Make the middle section of a servo motor's body, which grips the stator, carries its heat outward and lines up the sections at both ends, for 1,500 motors a year. From the front face, a 100.04 mm spigot enters 6 mm; the steel stator pack, 102.18 mm across, stands from 8 to 88 mm and must stay gripped up to 170 °C; a 102.04 mm spigot enters 5.5 mm from the rear face at 94 mm. Four M5 tie screws pass at (54, 31) mm and its quarter turns, the neighbouring sections are 124 mm square with a 24 mm flute in each corner, and one side has to take a rating plate of up to 30 x 20 mm.

The section is the same along its whole length, so it is extruded in 6063, which also conducts heat well. It is then sawn, faced and bored. The 7 mm holes for the tie screws come with the extrusion and need no deep drilling.

The rear bore is 102 mm and stops 8 mm from the front, where it narrows to 100 mm. That 1 mm step stops the pack.

The pack is 0.18 mm oversize. At 220 °C the bore grows by about 0.48 mm, so the pack drops in. At 170 °C aluminium has outgrown steel by about 0.176 mm, so only about 0.004 mm of grip remains, which has to be tested. But a bore to JS7 may be 0.0175 mm over size, and the pack is then about 0.014 mm loose at 170 °C, so the fit alone does not surely hold it. The frame therefore has a lock that does not depend on the fit: an M6 x 12 grub screw with a 4 mm dog point, in the middle of the flat opposite the rating plate and 48 mm from the front, which reaches 3 mm into the pack. The motor's 9.9 N m put about 194 N on the point at the pack's rim, or 16 MPa on its 4 x 3 mm. The thread runs right through the 11 mm wall and is cut before the pack goes in, as a tap could not finish it against the pack. The pack's own hole, 4 mm wide and 3.5 mm deep, is asked of the pack's designer; it is drilled through the thread with the pack in place. The screw goes in with thread locker that stands 170 °C and also seals the thread, and it ends 2 mm under the flat. The shrunk-in pack opens both ends by about 0.07 mm, which gives the spigots 0.03 mm of play. The wall is 11 mm at the flats and 5.6 mm behind the flutes. A field sunk 0.5 mm into one flat takes the rating plate. In a field of just 30 x 20 mm with 2.2 mm corner radii, a plate of full size has no play and one with square corners does not go in, so the field is milled 31.5 x 21.5 mm. That leaves 0.75 mm all round, and square corners clear the radii by about 0.15 mm.

The model, in build123d:

```python
"""Stator frame."""

from build123d import *

def pinwheel(u, v):
    return [(u, v), (-v, u), (-u, -v), (v, -u)]


LEAD_IN = 0.5
FRAME_X = 229
BRAKE_HOUSING_X = 323
BODY_SQUARE = 124
FLUTE = 24
FLUTE_R = 7
EDGE_R = 3
SEAM = 1
PATCH, PATCH_AT, PATCH_DEPTH, PATCH_R = (31.5, 21.5), (18, 251), 0.5, 2.2  # lets in a 30 x 20 plate with square corners
LOCK_D, LOCK_X = 6, 277  # M6 grub screw whose dog point holds the pack when the fit is loose
TIES = pinwheel(54, 31)
PROFILE_BORE, PROFILE_VOID = 94, 7
STATOR_D = 102
STATOR_X = 237
SPIGOT = 100


def half_section(points):
    """The face to revolve about z, from (diameter, z) corners."""
    with BuildSketch(Plane.XZ, mode=Mode.PRIVATE) as section:
        with BuildLine():
            Polyline([(d / 2, z) for d, z in points], close=True)
        make_face()
    return section.sketch


def seat(steps, lead=LEAD_IN):
    """(diameter, z) corners of a bore that narrows in steps of (diameter, depth) below z = 0, with a lead-in at each mouth."""
    points, start = [], 0
    for d, depth in steps:
        points += [(d + 2 * lead, -start), (d, -start - lead), (d, -depth)]
        start = depth
    return [p for p, last in zip(points, [None, *points]) if p != last]


def turned(points, mode=Mode.ADD):
    """Adds or cuts a body of revolution under an outline of (diameter, z) corners."""
    section = half_section([(0, points[0][1]), *points, *([(0, points[-1][1])] if points[-1][0] else [])])
    add(Solid.revolve(section.face(), 360, Axis.Z), mode=mode)


def motor_outline(square=BODY_SQUARE):
    """A square with a rounded flute in each corner."""
    arm = square - 2 * FLUTE
    with BuildSketch(mode=Mode.PRIVATE) as outline:
        Rectangle(square, arm)
        Rectangle(arm, square)
        corners = outline.vertices().sort_by_distance((0, 0, 0))
        fillet(corners[:4], FLUTE_R)
        fillet(corners[4:], EDGE_R)
    return outline.sketch


FRAME_LENGTH = BRAKE_HOUSING_X - FRAME_X
PROFILE_VOIDS = TIES + [(v, u) for u, v in TIES]


def motor_profile():
    """The extruded section; the tie screws pass through four of its voids."""
    with BuildSketch(mode=Mode.PRIVATE) as profile:
        add(motor_outline())
        Circle(PROFILE_BORE / 2, mode=Mode.SUBTRACT)
        with Locations(PROFILE_VOIDS):
            Circle(PROFILE_VOID / 2, mode=Mode.SUBTRACT)
    return profile.sketch


FRAME_SEATS = [(STATOR_D, BRAKE_HOUSING_X - STATOR_X), (SPIGOT, FRAME_LENGTH)]

with BuildPart() as frame:
    extrude(motor_profile(), FRAME_LENGTH)
    chamfer([e for end in frame.faces().filter_by(Plane.XY) for e in end.outer_wire().edges()], SEAM)
    with Locations((0, 0, FRAME_LENGTH)):
        turned(seat(FRAME_SEATS), Mode.SUBTRACT)
    with Locations(Rot(X=180)):
        turned(seat([(SPIGOT, 1)]), Mode.SUBTRACT)
    with BuildSketch(Plane(origin=(PATCH_AT[0], BODY_SQUARE / 2, PATCH_AT[1] - FRAME_X), x_dir=(0, 0, 1), z_dir=(0, 1, 0))):
        RectangleRounded(*PATCH, PATCH_R)  # field for the rating plate
    extrude(amount=-PATCH_DEPTH, mode=Mode.SUBTRACT)
    with Locations(Pos(0, -BODY_SQUARE / 2, LOCK_X - FRAME_X) * Rot(X=90)):  # the lock screw's thread, right through the wall
        Cylinder(LOCK_D / 2, (BODY_SQUARE - STATOR_D) / 2 + 1, align=(Align.CENTER, Align.CENTER, Align.MAX), mode=Mode.SUBTRACT)

result = frame.part
```
